On a tracked mower, an M8 threaded rod pushes a front wheel's axle forward to tighten the track, and this part is the fixed point that the rod pushes from. It stands on the flat, vertical steel face of the track beam. From that face as datum, the rod's axis runs level and parallel, 14 mm out; the face extends 22 mm above the axis and 28 mm below it. An M8 nut, 13 mm across flats, tightens against each side of the part and needs room for a spanner. In reverse at full torque the rod pushes with 1.0 kN along its axis, in mud and wet grass; 1,200 are needed a year.

The rod pushes square to the part's face, 14 mm from the beam, so the part is a short cantilever. I cut it from 6 mm S235 plate by laser and weld its long edge to the beam; it needs no fold.

The root is 36 mm high, which fits the flat face. There 1.0 kN × 14 mm gives 14 N m, and a 36 × 6 mm section sees 65 MPa, well under the 235 MPa yield. The bending falls off outward, so the height tapers to 24 mm at the free end, with 5 mm corner rounds.

The hole is 9 mm, which leaves the rod 0.5 mm all round for weld error. The plate ends 26 mm out, 12 mm past the rod's axis, so the whole nut bears on it.

The part in FreeCAD (millimetres):

```python
"""Tension lug, drawn lying flat: the beam's face is at x = 0, the rod runs along z, and y is the height from the rod's axis."""

import FreeCAD as App
import Part
from FreeCAD import Vector

THICK = 6  # plate
CLEAR = {4: 4.5, 5: 5.5, 6: 6.6, 8: 9, 10: 11}  # clearance holes
LUG_OUT = 26
LUG_HIGH = 36
ROD_OUT = 14

outline = Part.makePolygon([
    Vector(0, -LUG_HIGH / 2, 0),
    Vector(LUG_OUT, -12, 0),
    Vector(LUG_OUT, 12, 0),
    Vector(0, LUG_HIGH / 2, 0),
    Vector(0, -LUG_HIGH / 2, 0),
])
lug = Part.Face(outline).extrude(Vector(0, 0, THICK))

# upright edges at the outer end
corners = [
    e for e in lug.Edges
    if abs(e.CenterOfMass.x - LUG_OUT) < 1e-4 and abs(e.CenterOfMass.z - THICK / 2) < 1e-4
]
lug = lug.makeFillet(5, corners)

lug = lug.cut(Part.makeCylinder(CLEAR[8] / 2, THICK + 2, Vector(ROD_OUT, 0, -1)))

result = lug
Part.show(result)
```
